An arm picks up aluminium bases, 60 x 60 x 30 mm, at one point and sets them down at another. Design the plate that holds them there. Datum: pick point, on the sliding surface; x right, y to the rear.

- Bases arrive from the right, pushed to x = 0 along a 62 mm channel that ends at x = 51. Its floor may lie up to 2 mm lower and slightly to one side.
- Set-down point: (0, 150), watched from below by an M8 x 1 inductive sensor with 3 mm range.
- A cylinder, 34 x 22 x 70 mm, nose at y = 41, axis 18 mm up, shoves wrong bases 38 mm forward. They must tip into a 64 mm wide chute that starts at y = -42, 8 mm lower. Its M4 screws stand at (-10, 63) and (10, 89).
- Three 25 mm pillars, tops at z = -12, M6 screws from above: (0, 17), (-46, 17), (-46, -28).

A jammed arm presses down with 241 N at either point. 60 a year.

Every position hangs on the pick point, so one piece carries them all: 6061 plate, 109 x 234 x 19 mm, milled from above and anodised. The floor is 12 mm thick and the walls stand 7 mm above it, low enough for the cylinder to lie on them at its height.

On the right the walls flare from 62 to 66 mm and end there, and the last 8 mm of floor ramp down by 2 mm, so a base from a lower channel climbs in. In front the floor ends at y = -28. A base shoved 38 mm has its centre 10 mm past that edge and tips.

The set-down nest is 64 mm square with a 2 mm lead-in, which forgives a small error of the arm. It hangs 133 mm behind the last pillars. At 241 N that pulls on the front screw with 241 x 133 / 45 = 710 N, which is little for M6. One pillar screw lies in the bases' path, so its head is sunk 1 mm below the floor.

The part in build123d (millimetres):

```python
"""Nest plate."""

from typing import NamedTuple
from build123d import *

DOWN = (0, 0, -1)
PITCH = {3: 0.5, 4: 0.7, 5: 0.8, 6: 1, 8: 1.25, 10: 1.5}
CLEARANCE = {3: 3.4, 4: 4.5, 5: 5.5, 6: 6.6, 8: 9, 10: 10.5}
COUNTERBORE = {4: 8, 5: 10, 6: 11, 8: 15}
CELL = 45
PLANK_FRONT = -60
SLOT_Y = [PLANK_FRONT + CELL * k for k in range(11)]
BASE = 60
FEED_X = -77
MAGAZINE_Y = 276
FEED_STROKE = 100
SHIFT_STROKE = 200
PUSHER_GAP, SHIFT_GAP = 3, 2  # from a base to the pusher and to the shift plate, when these are home
NEST_Y = MAGAZINE_Y + FEED_STROKE - PUSHER_GAP
CHANNEL = BASE + 2
TRACK_X = (-224, -26)
TRACK_FLOOR = 12
TRACK_WALL = 7


class Slide(NamedTuple):
    """A twin-rod air cylinder, sold as a unit; its inside. Pairs give the end at z = 0, then the far end."""

    width: float
    thick: float
    length: float
    pitch: float
    bore: float
    rod: float
    screw: int  # that holds a plate on a rod
    stroke: float
    spare: float  # travel that the stop bolts take off each end
    gap: float  # between body and plate
    ports_in: tuple  # how far the port lies from its end
    plate: tuple
    mounts: tuple
    through: bool

    @property
    def ports(self):
        return self.ports_in[0], self.length - self.ports_in[1]

    @property
    def room(self):
        return self.ports[0] + 3, self.ports[1] - 3

    @property
    def piston(self):
        return self.room[1] - self.room[0] - self.stroke - 2 * self.spare

    @property
    def middles(self):
        """Of the piston, at both ends of the stroke."""
        return [self.room[0] + self.spare + self.piston / 2 + k * self.stroke for k in (0, 1)]


TRANSFER = Slide(60, 25, 239, 28, 20, 10, 5, 150, 2, 8, (25, 25), (58, 23, 12), (97, 115, 133), True)
ARM_X = FEED_X + SHIFT_GAP - SHIFT_STROKE
NEST_X, NEST_PLATE_Y = (ARM_X - 60, TRACK_X[0] - 2), (332, 566)
NEST_PILLARS = [(ARM_X, SLOT_Y[10]), (ARM_X - 46, SLOT_Y[9]), (ARM_X - 46, SLOT_Y[10])]
NEST, NEST_LEAD_IN, RAMP = BASE + 4, 2, (8, 2)  # the ramp's length and fall, and the flare of the walls before it
REJECT_NOSE_Y, REJECT_EDGE_Y, REJECT_SCREWS = 414, 345, ((10, 22), (-10, 48))  # screws: across, and behind the nose


class Bore(NamedTuple):
    """A hole from the point at, along way. tap, tapped: its thread and that thread's length; sunk: (d, depth) of a counterbore."""

    at: tuple
    way: tuple
    d: float
    depth: float
    through: bool = False
    tap: float = 0
    tapped: float = 0
    pitch: float = 0
    sunk: tuple = ()
    reamed: bool = False


def clear(m, at, way, depth, sunk=0):
    return Bore(at, way, CLEARANCE[m], depth, True, sunk=(COUNTERBORE[m], sunk) if sunk else ())


def tapped(m, at, way, length, through=False, pitch=0, depth=0):
    pitch = pitch or PITCH[m]
    return Bore(at, way, round(m - pitch + 0.01, 1), depth or (length if through else length + 3 * pitch), through, m, length, pitch)


def span(size, middle=0):
    return middle - size / 2, middle + size / 2


def pin(d, at, way, length, mode=Mode.ADD):
    add(Solid.make_cylinder(d / 2, length, Plane(at, z_dir=way)), mode=mode)


def polygon(corners):
    """A face in XY through corners (x, y) or (x, y, radius)."""
    face = Face(Wire.make_polygon([c[:2] for c in corners]))
    for x, y, r in (c for c in corners if len(c) > 2 and c[2]):
        face = face.fillet_2d(r, [face.vertices().sort_by_distance((x, y, 0))[0]])
    return face if face.normal_at().Z > 0 else -face


def oblong(x, y, r=0):
    return [(x[0], y[0], r), (x[1], y[0], r), (x[1], y[1], r), (x[0], y[1], r)]


def mirrored(half):
    return [*half, *((-x, *rest) for x, *rest in reversed(half))]


def prism(corners, plane, length, mode=Mode.ADD):
    extrude(plane * polygon(corners), length, dir=plane.z_dir, mode=mode)


def drill(bores):
    for b in bores:
        for d, depth in [(b.d, b.depth), (b.tap, b.tapped), *([b.sunk] if b.sunk else [])]:
            if d:
                pin(d, b.at, b.way, depth, Mode.SUBTRACT)


def pillar_holes(points, x):
    return [clear(6, (px - x, py - NEST_Y, TRACK_WALL), DOWN, TRACK_WALL + TRACK_FLOOR, TRACK_WALL + TRACK_FLOOR - PILLAR_GRIP) for px, py in points]


PILLAR_GRIP = 5
NEST_LEFT, NEST_RIGHT = (x - ARM_X for x in NEST_X)
NEST_FRONT, NEST_REAR = (y - NEST_Y for y in NEST_PLATE_Y)
REJECT_NOTCH = mirrored([(NEST / 2, NEST_FRONT, 2), (NEST / 2, REJECT_EDGE_Y - NEST_Y, 7)])
NEST_OUTLINE = [(NEST_LEFT, NEST_FRONT, 4), *REJECT_NOTCH[::-1], (NEST_RIGHT, NEST_FRONT, 4), (NEST_RIGHT, NEST_REAR, 4), (NEST_LEFT, NEST_REAR, 4)]
PICK_NEST = oblong((-NEST / 2, NEST_RIGHT + 20), span(CHANNEL), 6)
REJECT_GATE = oblong(span(NEST), (NEST_FRONT - 10, 0), 6)
DELIVERY_NEST = oblong(span(NEST), span(NEST, TRANSFER.stroke), 6)
RAMP_TOP = NEST_RIGHT - RAMP[0]
MOUTH = [(RAMP_TOP + k * RAMP[0], side * (CHANNEL / 2 + (k + 1) * RAMP[1]), 6) for k, side in ((-3, -1), (2, -1), (2, 1), (-3, 1))]
NEST_HOLES = pillar_holes(NEST_PILLARS, ARM_X) + [tapped(8, (0, TRANSFER.stroke, 0), DOWN, TRACK_FLOOR, True, 1)]
NEST_HOLES += [tapped(4, (-x, REJECT_NOSE_Y + y - NEST_Y, TRACK_WALL), DOWN, 10) for x, y in REJECT_SCREWS]

with BuildPart() as p:
    prism(NEST_OUTLINE, Plane.XY.offset(-TRACK_FLOOR), TRACK_FLOOR + TRACK_WALL)
    prism(DELIVERY_NEST, Plane.XY, TRACK_WALL, Mode.SUBTRACT)
    chamfer(p.faces().sort_by(Axis.Z)[-1].inner_wires()[0].edges(), NEST_LEAD_IN)
    for pocket in (PICK_NEST, REJECT_GATE, MOUTH):
        prism(pocket, Plane.XY, TRACK_WALL, Mode.SUBTRACT)
    # A base climbs this ramp if the channel's floor lies lower
    prism([(RAMP_TOP, 0), (NEST_RIGHT, -RAMP[1]), (NEST_RIGHT, TRACK_WALL), (RAMP_TOP, TRACK_WALL)], Plane.XZ.offset(-NEST_REAR), NEST_REAR - NEST_FRONT, Mode.SUBTRACT)
    drill(NEST_HOLES)

result = p.part
```
